Hip and ankle of a small humanoid each have two servos with crossing axes. The rear one drives a fork; this piece holds that fork's free bearing in front of the other servo. Datum: the middle of the front servo, on its own axis.

- Servo case: 34 mm across its side faces, front face 16 mm ahead. M2 threads in both sides, 13.5 mm ahead of the axis, at 14.5, 22.5 and 30.5 mm toward the tail.
- A raised pad on each side reaches 10.5 mm ahead, from 12 to 33 mm toward the tail. A 22 mm horn turns on the axis.
- Another fork swings past both sides, 20.5 mm from the middle.
- Bearing: a bush with an M3 centre screw, on a line straight ahead through the datum, seated 19.4 mm ahead.
- Load: 41 N across the bearing, along the servo's length.
- 160 a year, used indoors.

Only the servo's side threads are free, so the carrier reaches round the front like a clip. It is laser-cut and folded from 1.5 mm aluminium 5052.

Its cheeks stand 34.2 mm apart and slip over the case with 0.1 mm a side. Two screws each hold them, at 14.5 and 22.5 mm. Cheek and screw head together reach 17.1 + 1.5 + 1.6 = 20.2 mm, just inside the swinging fork. The cheeks end 10.8 mm ahead of the axis, 0.3 clear of the pad.

The load acts about 7.7 mm in front of the screws. On a pitch of 8 mm and two sides that gives 41 × 7.7 / (2 × 8) = 20 N a screw, or 22 N with its share of the load itself, which M2 bears easily.

The front plate lies 1.9 mm off the case, room for a clinch nut that stands 1.5 mm high. From the cheeks it narrows to a tongue, which ends 7 mm past the bearing's centre.

The model, in build123d:

```python
"""Idler carrier. Reaches round the front servo, and carries the free bearing of the rear servo's fork.
The origin is the bearing's centre on the plate's outer face, 19.4 ahead of the brief's datum; z points back to the servo, -y toward its tail."""

import math
from build123d import *

T, BEND = 1.5, 1.5  # sheet thickness, inside radius
ROOT = T + BEND  # where a flange's flat begins, above the underside of its base
M2_FREE = 2.4
CLINCH = 4.2  # shank of clinch nuts and standoffs
CASE = 16
FLANGE = 17
PAD_HALF = 10.5
DODGE = PAD_HALF + 0.3  # what lies on a flange keeps this far from its middle
ROW = 13.5
STATIONS = (14.5, 22.5, 30.5)
NEAR, MIDDLE, FAR = STATIONS
SADDLE = FLANGE + 0.1  # inner faces of the brackets that slip over a case
CARRIER = CASE + 1.9  # inner face of the carrier of the front idler


def both(half):
    """A whole outline from its right half."""
    return [*half, *((-x, *rest) for x, *rest in reversed(half) if x)]


def outline(corners, holes=(), slots=(), windows=()):
    """A flat shape. Corners are x, y and perhaps a radius; holes x, y, d; slots x, y, length, width, angle; windows x, y, width, height, radius."""
    with BuildSketch() as shape:
        Polygon(*[c[:2] for c in corners], align=None)
        for x, y, radius in (c for c in corners if len(c) > 2):
            fillet(shape.vertices().sort_by_distance((x, y, 0))[0], radius)
        for x, y, d in holes:
            with Locations((x, y)):
                Circle(d / 2, mode=Mode.SUBTRACT)
        for x, y, length, width, turn in slots:
            with Locations((x, y)):
                SlotOverall(length, width, rotation=turn, mode=Mode.SUBTRACT)
        for x, y, width, height, radius in windows:
            with Locations((x, y)):
                RectangleRounded(width, height, radius, mode=Mode.SUBTRACT)
    return shape.sketch


def flange(axis, at, shape, *spans, side=1, on=Location()):
    """A flange with its bends, for a base that lies on z = 0. Its inner face stands at x or y = at, upward or downward (side);
    shape is drawn along the edge and in z; the bends run over the spans."""
    out = math.copysign(1, at)
    with BuildSketch() as quarter:
        with Locations((at - out * BEND, ROOT if side > 0 else -BEND)):
            Circle(ROOT)
            Circle(BEND, mode=Mode.SUBTRACT)
            Rectangle(ROOT, ROOT, align=(Align.MIN if out > 0 else Align.MAX, Align.MAX if side > 0 else Align.MIN), mode=Mode.INTERSECT)
    if axis == "x":
        parts = [Solid.extrude((Plane.YZ.offset(at) * shape).face(), (out * T, 0, 0))]
        parts += [Solid.extrude((Plane.XZ.offset(-a) * quarter.sketch).face(), (0, b - a, 0)) for a, b in spans]
    else:
        parts = [Solid.extrude((Plane.XZ.offset(-at) * shape).face(), (0, out * T, 0))]
        parts += [Solid.extrude((Plane.YZ.offset(a) * quarter.sketch).face(), (b - a, 0, 0)) for a, b in spans]
    return [on * p for p in parts]


low, high, top = -NEAR - 3.5, -7, CARRIER + T - DODGE
cheek = outline([(high, ROOT), (high, top, 1), (-MIDDLE - 3, top, 1), (-MIDDLE - 3, ROOT, 1)], [(-h, CARRIER + T - ROW, M2_FREE) for h in (NEAR, MIDDLE)])
with BuildPart() as carrier:
    extrude(outline(both([(SADDLE - BEND, low), (SADDLE - BEND, high), (12, high), (6, 7, 5)]), [(0, 0, CLINCH)]), amount=T)
    for s in (1, -1):
        add(flange("x", s * SADDLE, cheek, (low, high)))

result = carrier.part
```
